A crawler hangs from a hinged bar on each side when it is let down a manhole, and this part carries the right-hand bar's pivot. It stands on the body's top face, in a notch of the 4 mm lid that begins 30.5 mm from the machine's middle plane and runs from 23.5 mm ahead of the pivot to 28 mm behind it. The body has M3 threads 34.5 mm from the middle plane, 16 mm ahead of the pivot and 18 mm behind. The pivot's axis is 12.5 mm above the body; the bar, 20 mm deep, lies from 41 to 44 mm out. The bar must rest at 7 degrees above the rearward direction and stop at 150. One side may take the whole 206 N. Sewage; 120 a year.

Pivot and both stops belong in one piece, so that their angles can't drift apart. I mill it from 304 stainless bar in two set-ups.

A 4 mm foot stands in the notch, flush with the lid, and takes two countersunk M3 screws. The bar pulls outside them: about the foot's inner edge, 206 N at 11.8 mm against screws at 3.8 mm gives 640 N, or 320 N each, which M3 stainless holds easily.

Above the foot stands a boss, 22 mm wide and 7.4 mm thick, with an M6 thread for the pivot screw. It ends 0.1 mm short of the bar.

Two ledges reach out under the bar. The rear one is 4.8 mm high, where the bar's lower edge lies at 7 degrees. The front one slopes at 30 degrees, so the bar meets it flat when it has swung over to 150.

The part in CadQuery (millimetres):

```python
"""Right bracket.

x runs to the machine's left from its middle plane, y to its rear and z up, both from its centre axle.
The body's top face is at z = 30, the pivot at y = -54, z = 42.5.
"""

import math
import cadquery as cq

CLEARANCE = {1.6: 1.8, 2: 2.2, 2.5: 2.7, 3: 3.4, 4: 4.5, 5: 5.5, 6: 6.6}
SUNK = "ISO10642"
HEADS = {  # across, high, key
    SUNK: {3: (6.72, 1.86, 2), 4: (8.96, 2.48, 2.5), 5: (11.2, 3.1, 3), 6: (13.44, 3.72, 4)},
}
BODY_Z = (-32, 30)
LID_T = 4
LID_TOP = BODY_Z[1] + LID_T
LOWERING_PIVOT = (-54, 42.5)
LOWERING_ANGLE = 7
LOWERING_R = 10
LOWERING_X = (41, 44)
BRACKET_SCREWS, BRACKET_Y, BRACKET_IN, PIVOT_IN = [(34.5, -70), (34.5, -36)], (-74.5, -29), 30.5, 33.5
LOWERING_OPEN = 150  # the crawler alone hangs from its rope at about this angle; in its wheeled frame for large pipes, at about 125


def under_bar(at, angle):
    y, z = LOWERING_PIVOT
    return z + (at - y) * math.tan(math.radians(angle)) - LOWERING_R / abs(math.cos(math.radians(angle)))


def make_left_bracket():
    (front, rear), (y, z), base = BRACKET_Y, LOWERING_PIVOT, BODY_Z[1]
    ledge, low, high = under_bar(rear - 6, LOWERING_ANGLE), under_bar(y - 15, LOWERING_OPEN), under_bar(front, LOWERING_OPEN)

    foot = (
        cq.Workplane("YZ", origin=(BRACKET_IN + 0.2, 0, 0))
        .moveTo(front, base)
        .rect(rear - front, LID_T, centered=False)
        .extrude(LOWERING_X[0] - BRACKET_IN - 0.3)
    )
    lug = (
        cq.Workplane("YZ", origin=(PIVOT_IN, 0, 0))
        .moveTo(y - 11, base)
        .lineTo(y + 11, base)
        .lineTo(y + 11, z)
        .threePointArc((y, z + 11), (y - 11, z))
        .close()
        .extrude(LOWERING_X[0] - 0.1 - PIVOT_IN)
    )
    # the bar lies on it
    rest = (
        cq.Workplane("YZ", origin=(39, 0, 0))
        .moveTo(rear - 6, base)
        .rect(6, ledge - base, centered=False)
        .extrude(LOWERING_X[1] - 39)
    )
    # and swings forward onto this
    stop = (
        cq.Workplane("YZ", origin=(39, 0, 0))
        .polyline([(front, base), (y - 15, base), (y - 15, low), (front, high)])
        .close()
        .extrude(LOWERING_X[1] - 0.7 - 39)
    )
    bore = (
        cq.Workplane("YZ", origin=(PIVOT_IN, 0, 0))
        .center(y, z)
        .circle(6 / 2)
        .extrude(LOWERING_X[0] - PIVOT_IN)
    )
    return (
        foot.union(lug)
        .union(rest)
        .union(stop)
        .cut(bore)
        .copyWorkplane(cq.Workplane("XY", origin=(0, 0, LID_TOP)))
        .pushPoints(BRACKET_SCREWS)
        .cskHole(CLEARANCE[3], HEADS[SUNK][3][0], 90)
    )


result = make_left_bracket().mirror("YZ")
```
